Design the top platform of a small toy car. It closes the frame and carries the battery holder. Measure along the car from the motor shaft, forward positive, and across from the centre line.

- Two side plates below, from 10 to 12.5 mm either side of the centre line, their top edges running from −60 to 12.5. Each has two tenons 2.2 mm high: 8 mm long at −39 and 12 mm long at −6.
- Battery holder on top, 58 × 32 mm, flat underneath, centred at −24; 2.3 × 8 mm tapping screws at −32 and −8, through its 0.8 mm floor.
- Two pads of 2.5 mm plywood, glued one under the other beneath the platform for these screws, 14 mm wide and from −39 to −1, with the same pilot holes.
- The holder's leads go down at −48.4 with their plug already on, 5.8 × 5.1 mm over its key.
- A hand may press on the holder with 10 N.
- It must not be possible to fit it back to front.

20,000 a year, assembled by children.

This is a flat plate with slots and holes, so it is laser cut from 2.5 mm plywood. The tenons are 2.2 mm high and end below its upper face, which lets the holder sit flat.

I make it 72.5 mm long, the length of the plates' top edges, and 30 mm wide, which leaves 2.4 mm of wood outside the slots. The corners are rounded to 5 mm.

The slots are 7.8 and 11.8 mm long, 0.2 mm shorter than their tenons, so the deck presses on and stays without screws. Across, they are 2.7 mm wide to accept thick sheet. The unequal lengths stop it going on back to front: the 12 mm tenon can't enter the 7.8 mm slot.

An 8 mm hole passes the plug, which measures 7.3 mm corner to corner, so the plug can stay on its leads. The two holder screws cut their own thread in 1.8 mm pilots, through the deck and into both pads. Below the holder's floor 7.2 mm of each screw is left for 7.5 mm of wood, so the points stay inside; the deck alone would give them only 2.5 mm to grip and let them stick out 4.7 mm.

CAD program (CadQuery, mm):

```python
"""Deck."""

import cadquery as cq

PLY = 2.5
TENON_PRESS = 0.2
MORTISE_W = PLY + 0.2  # takes the thickest sheet
SCREW_PILOT = 1.8
BOX_W = 19
LAND_H = 0.5
INNER_Y = BOX_W / 2 + LAND_H
OUTER_Y = INNER_Y + PLY
BODY_REAR = -60
BODY_FRONT = 12.5
DECK_TENONS = [(-39, 8), (-6, 12)]  # middle and length; unlike, so that the deck fits one way
DECK_W, DECK_R = 30, 5
HOLDER_X = -24
FLOOR_HOLES = [-16, -8, 8, 16]
HOLDER_SCREWS = [FLOOR_HOLES[1], FLOOR_HOLES[3]]
WIRE_HOLE_X = 24.4
DECK_WIRE_D = 8

deck = (
    cq.Workplane("XY")
    .center((BODY_REAR + BODY_FRONT) / 2, 0)
    .rect(BODY_FRONT - BODY_REAR, DECK_W)
    .extrude(PLY)
    .edges("|Z")
    .fillet(DECK_R)
)

for x, length in DECK_TENONS:
    deck = (
        deck.faces(">Z")
        .workplane(origin=(0, 0, 0))
        .pushPoints([(x, side * (INNER_Y + OUTER_Y) / 2) for side in (-1, 1)])
        .rect(length - TENON_PRESS, MORTISE_W)
        .cutThruAll()
    )

deck = (
    deck.faces(">Z")
    .workplane(origin=(0, 0, 0))
    .pushPoints([(HOLDER_X + x, 0) for x in HOLDER_SCREWS])
    .hole(SCREW_PILOT)
    .faces(">Z")
    .workplane(origin=(0, 0, 0))
    .pushPoints([(HOLDER_X - WIRE_HOLE_X, 0)])
    .hole(DECK_WIRE_D)
)

result = deck
```
